- Carries two free-running anti-tip rollers behind the drive wheels of a 55 kg indoor robot, and stops it from falling backward.
- Datum: the floor under the rear axle, on the robot's centreline.
- Above: a steel cross bar, 30 mm wide and 6 mm thick, centred 115 mm behind the axle. Its underside is 104 mm high. Two M6 screws with 12 mm washers sit under it, 13 mm to each side of the centreline.
- Rollers: 50 mm across and 18 mm wide, one on each side of the arm, with their middles 9.5 mm from its faces. They share an M6 axle, 152 mm behind the datum and 47 mm high.
- Load: the whole robot may come down on the rollers, 540 N doubled for the jolt to 1,100 N, and on one roller alone if it leans.
- Only the rollers may touch the floor. 40 a year.

An axle 37 mm behind the cross bar and 57 mm below it calls for a slanting arm between the two rollers.

- A single 6 mm plate of S235, laser-cut and welded edge-on under the bar, does this without a bend. At the weld it uses the bar's full 30 mm. The weld is a 3 mm fillet along each face: the screws' washers start 4 mm away, and a 4 mm fillet would touch them.
- Bending in its own plane: 1,100 N × 37 mm / 900 mm³ = 45 MPa.
- If one roller takes everything, its middle is 12.5 mm from the plate's middle. That adds 1,100 × 12.5 / 180 = 76 MPa. Plain pressure adds 6 MPa. The sum of 127 MPa is little more than half of the steel's yield.
- The 6.6 mm axle hole keeps at least 7 mm of steel around it.
- The lower edge is 33 mm above the floor and the rollers reach down to 22 mm, so they touch first. Its two lower corners are rounded to 10 mm.

CAD program (build123d, mm):

```python
"""Roller arm, drawn lying flat: x runs back from the rear axle, y up from the floor, and the robot's centreline is at z = 3."""

import math
from build123d import *

CLEAR = {3: 3.4, 4: 4.5, 5: 5.5, 6: 6.6, 8: 8.2}
TUBE = 20
FLOOR_Z = 130
UPRIGHT_X = 115
FRAME_Z = FLOOR_Z - TUBE
HEAVY = 6  # thickness of this arm and of the cross bar
FOOT_BAR_W, FOOT_BAR_Z = 30, FRAME_Z - HEAVY
ROLLER_X = 152
ROLLER_Z = 47


def blended(corners, closed=False):
    """Lines through the corners (u, v), with a tangent arc at each one given as (u, v, radius)."""
    spots, runs = [Vector(c[0], c[1]) for c in corners], []
    for k, corner in enumerate(corners):
        p = spots[k]
        if len(corner) < 3:
            runs.append((p, None, p))
            continue
        a, b = (spots[k - 1] - p).normalized(), (spots[(k + 1) % len(spots)] - p).normalized()
        half, r = math.acos(a.dot(b)) / 2, corner[2]
        runs.append((p + a * (r / math.tan(half)), p + (a + b).normalized() * (r / math.sin(half) - r), p + b * (r / math.tan(half))))
    lines = [Edge.make_line(a[2], b[0]) for a, b in zip(runs, runs[1:] + runs[:closed]) if (a[2] - b[0]).length > 1e-6]
    return lines + [Edge.make_three_point_arc(*run) for run in runs if run[1] is not None]


def face_of(edges):
    face = Face(Wire(edges))
    return face if face.normal_at().Z > 0 else -face


def outline(corners):
    return face_of(blended(corners, closed=True))


def holes(d, points, plane=Plane.XY, depth=None):
    with Locations(plane), Locations(*points):
        Hole(d / 2, depth)


front, rear = UPRIGHT_X - FOOT_BAR_W / 2, UPRIGHT_X + FOOT_BAR_W / 2
with BuildPart() as arm:
    extrude(outline([(front, FOOT_BAR_Z), (ROLLER_X - 6, ROLLER_Z - 14, 10), (ROLLER_X + 21, ROLLER_Z - 14, 10), (rear, FOOT_BAR_Z)]), amount=HEAVY)
    holes(CLEAR[6], [(ROLLER_X, ROLLER_Z)])

result = arm.part
```
